- Carries the gripper under a robot's last reducer, and turns with it.
- Datum: the reducer's output face, 58 mm across. It has eight M5 threads, 9 mm deep, on a 46 mm circle, the first at 22.5 degrees, and a 4 mm dowel hole on the same circle at 180 degrees.
- The reducer's fixed body, 72 mm across, ends 3 mm above that face.
- The tool's face lies 22 mm below the datum, to ISO 9409-1-50-4-M6: four M6 on a 50 mm circle, a 31.5 mm centring recess and a 6 mm dowel hole.
- The output screws must be reached from the tool's side, and lie below its face.
- Load: 10 kg, and 74 N m of torque at peak.
- The zero position must be visible from outside, against a fixed notch at 90 degrees in the rim of the motor plate above. That plate is 108 mm across, and its underside lies 25 mm above the datum.
- Dusty, indoors; grippers are changed often. 300 a year.

Two bolt circles, 46 and 50 mm, almost coincide, so the angles have to keep them apart. With the M6 threads at 45 degrees, midway between output screws, 1.8 mm of metal remains between a thread and the nearest 9.5 mm counterbore.

The counterbores are 9 mm deep, which sinks the M5 heads 4 mm below the tool's face and leaves 13 mm under them. A 20 mm screw then engages 7 mm. At peak torque each of the eight sees 74 / (8 x 0.023) = 400 N.

I turn it from C45 bar, 80 mm across and 24 mm thick. Steel threads stand up to repeated gripper changes. The top 2 mm forms a rim that centres on the 58 mm output and stays 1 mm clear of the fixed body. A pressed 4 mm dowel clocks the part, and a notch in the rim marks zero. Drilling, tapping and reaming follow on the mill, then tumbling and blacking.

The part in CadQuery (millimetres):

```python
"""Tool flange. The tool's face lies on z = 0 and z runs up to the reducer, whose output face, the datum, is at z = 22."""

import math
import cadquery as cq

FLANGE_DROP = 142
LEAD = 0.5
PRESS = 0.03
DRILL_POINT = 140
PITCH = {3: 0.5, 4: 0.7, 5: 0.8, 6: 1, 8: 1.25, 10: 1.5, 12: 1.75}
CLEARANCE = {3: 3.4, 4: 4.5, 5: 5.5, 6: 6.6, 8: 9, 10: 11}
FLANGE_DOWEL = (4, 10)
ZERO_NOTCH = (3.175, 3)  # width and depth; at zero it is in line with the fixed notch in the motor plate above
CUP_BOTTOM = -80
J4_PLATE = (108, 15)
J4_PLATE_RECESS = 9
WAVE_OUTPUT = (58, 34)
WAVE_OUTPUT_CIRCLE = 46
TOOL_FLANGE, TOOL_CIRCLE, TOOL_RECESS = (80, 24), 50, (31.5, 6)  # ISO 9409-1-50-4-M6

WAVE_Z = CUP_BOTTOM - J4_PLATE[1] + J4_PLATE_RECESS
FLANGE_SEAT = FLANGE_DROP + WAVE_Z - WAVE_OUTPUT[1]  # from the tool's face to the reducer's


def step(d, z0, z1, first=0, last=0):
    """A length of one diameter, with chamfers at its ends; negative ones open a bore."""
    start = ((d - 2 * first, z0), (d, z0 + abs(first))) if first else ((d, z0),)
    return start + (((d, z1 - abs(last)), (d - 2 * last, z1)) if last else ((d, z1),))


def blind_hole(d, depth, drill, drilled):
    """A cutter of full size d to depth, over a drilled hole with a pointed end; it runs up from the origin."""
    tip = drilled + drill / 2 / math.tan(math.radians(DRILL_POINT / 2))
    return (
        cq.Workplane("XZ")
        .polyline([(0, 0), (d / 2, 0), (d / 2, depth), (drill / 2, depth), (drill / 2, drilled), (0, tip)])
        .close()
        .revolve(360, (0, 0), (0, 1))
        .val()
    )


FLANGE_OUTSIDE = step(TOOL_FLANGE[0], 0, TOOL_FLANGE[1], 1, 1)
FLANGE_INSIDE = (
    *step(TOOL_RECESS[0], 0, TOOL_RECESS[1], -LEAD),
    *step(22, TOOL_RECESS[1], FLANGE_SEAT),
    *step(WAVE_OUTPUT[0], FLANGE_SEAT, TOOL_FLANGE[1], 0, -LEAD),
)

flange = (
    cq.Workplane("XZ")
    .polyline([(d / 2, z) for d, z in (*FLANGE_OUTSIDE, *FLANGE_INSIDE[::-1])])
    .close()
    .revolve(360, (0, 0), (0, 1))
)

# output screws
flange = (
    flange.faces("<Z")
    .workplane(origin=(0, 0, 0))
    .polarArray(WAVE_OUTPUT_CIRCLE / 2, 22.5, 360, 8)
    .cboreHole(CLEARANCE[5], 9.5, 9)
)

# tool screws
tap = blind_hole(6, 12, 6 - PITCH[6], 12 + 2 * PITCH[6])
flange = flange.cut(
    cq.Workplane("XY").polarArray(TOOL_CIRCLE / 2, 45, 360, 4).eachpoint(lambda loc: tap.moved(loc))
)

# tool dowel
flange = flange.cut(
    cq.Workplane(obj=blind_hole(6, 8, 5.8, 9.5)).translate((TOOL_CIRCLE / 2, 0, 0))
)

# flange dowel, half of it in the flange
depth = FLANGE_DOWEL[1] / 2 + 1
flange = flange.cut(
    cq.Workplane(obj=blind_hole(FLANGE_DOWEL[0] - PRESS, depth, FLANGE_DOWEL[0] - 0.2, depth + 1.5))
    .rotate((0, 0, 0), (1, 0, 0), 180)
    .translate((-WAVE_OUTPUT_CIRCLE / 2, 0, FLANGE_SEAT))
)

# zero mark, slotted from the rim
notch = (
    cq.Workplane("XY", origin=(0, TOOL_FLANGE[0] / 2, TOOL_FLANGE[1]))
    .slot2D(2 * 5, ZERO_NOTCH[0], 90)
    .extrude(-ZERO_NOTCH[1])
)

result = flange.cut(notch)
```
